In an underwater gripper one finger is driven by a servo, and a pair of gears makes the other finger mirror it. This is the gear of the mirrored finger.

- Its mate has 26 teeth of module 1 and is 8 mm wide, 26 mm away. With the fingers parallel, one of its teeth points at this gear.
- It sits on a 6 mm steel pin that turns with it.
- The finger's hub lies against its back, with two M3 screws 7 mm either side of the pin on the line between the gears, and two 3 mm dowels on the same 14 mm circle, 45 degrees from the screws; one lies up and towards the mate.

The fingers swing 28 degrees. If an object bears on this finger alone, the gear carries the servo's full 5.8 N·m. Sea water and sand get in. Three a year.

Equal and opposite motion fixes 26 teeth of module 1. That number is even but not divisible by four, so a gap faces the mate's tooth when the tooth line stands across the line of centres. The two screw threads are therefore drilled in line with gaps.

At 5.8 N·m the tooth force is 5.8 / 0.013 = 446 N. Over 8 mm of width that bends a tooth with 446 / (8 × 1 × 0.35) = 160 MPa, under the 276 at which 6061-T6 yields. Hard anodising gives the flanks a skin against sand. The teeth are thinned slightly for backlash.

The dowels take the torque, 5.8 / 0.014 = 414 N each, and the screws only clamp. The dowels' holes are reamed to 2.98 and the bore is 5.98, so dowels and pin all press into this gear.

The blank is turned and its bore reamed, then it is hobbed. The dowels' holes and the threads come last, set by a pin in a gap; left to chance, the finger could stand half a tooth, 6.9 degrees, askew. All five holes are plugged for the hard anodising, since a coat 0.03 mm thick would close them by 0.03, more than the whole press, and bind the threads.

The part in CadQuery (millimetres):

```python
"""Second gear. x points up, y towards its mate and z to the finger's hub; the origin is on the pin's axis, in the front face."""

import math
import cadquery as cq


def sin(degrees):
    return math.sin(math.radians(degrees))


def cos(degrees):
    return math.cos(math.radians(degrees))


def circle_of(count, diameter, start=0):
    return [(diameter / 2 * cos(start + 360 * k / count), diameter / 2 * sin(start + 360 * k / count)) for k in range(count)]


KEY_TIGHT = 2.98
HORN_SCREWS = circle_of(4, 14)
HORN_KEYS = circle_of(2, 14, 45)
TEETH, MODULE, GEAR_WIDE, BACKLASH, PIN = 26, 1, 8, 0.08, 6
GEAR_BORE = PIN - 0.02

pitch = TEETH * MODULE / 2
base, root = pitch * cos(20), pitch - 1.25 * MODULE


def flank(radius):
    pressure = math.acos(min(base / radius, 1))
    return math.degrees((math.pi * MODULE / 2 - BACKLASH) / (2 * pitch) + math.tan(math.radians(20)) - math.radians(20) - math.tan(pressure) + pressure)


def flank_point(r, s):
    """A point on the tooth's side s; below the base circle the flank is radial."""
    return (r * cos(flank(r)), s * r * sin(flank(r)))


radii = [base + (pitch + MODULE - base) * k / 4 for k in range(5)]
sides = [[flank_point(r, s) for r in radii] for s in (-1, 1)]
tooth = (
    cq.Workplane("XY")
    .moveTo(*flank_point(PIN, -1))
    .lineTo(*sides[0][0])
    .spline(sides[0][1:], includeCurrent=True)
    .threePointArc((pitch + MODULE, 0), sides[1][-1])
    .spline(sides[1][-2::-1], includeCurrent=True)
    .lineTo(*flank_point(PIN, 1))
    .close()
    .extrude(GEAR_WIDE)
)
teeth = cq.Workplane("XY").polarArray(0, 0, 360, TEETH).eachpoint(lambda loc: tooth.val().moved(loc))

gear = (
    cq.Workplane("XY")
    .circle(root)
    .extrude(GEAR_WIDE)
    .union(teeth)
    .faces(">Z")
    .workplane(origin=(0, 0, 0))
    .hole(GEAR_BORE)
    .pushPoints(HORN_SCREWS[1::2])
    .hole(3)  # threads stand at their major diameter
    .pushPoints(HORN_KEYS)
    .hole(KEY_TIGHT)
)

result = gear
```
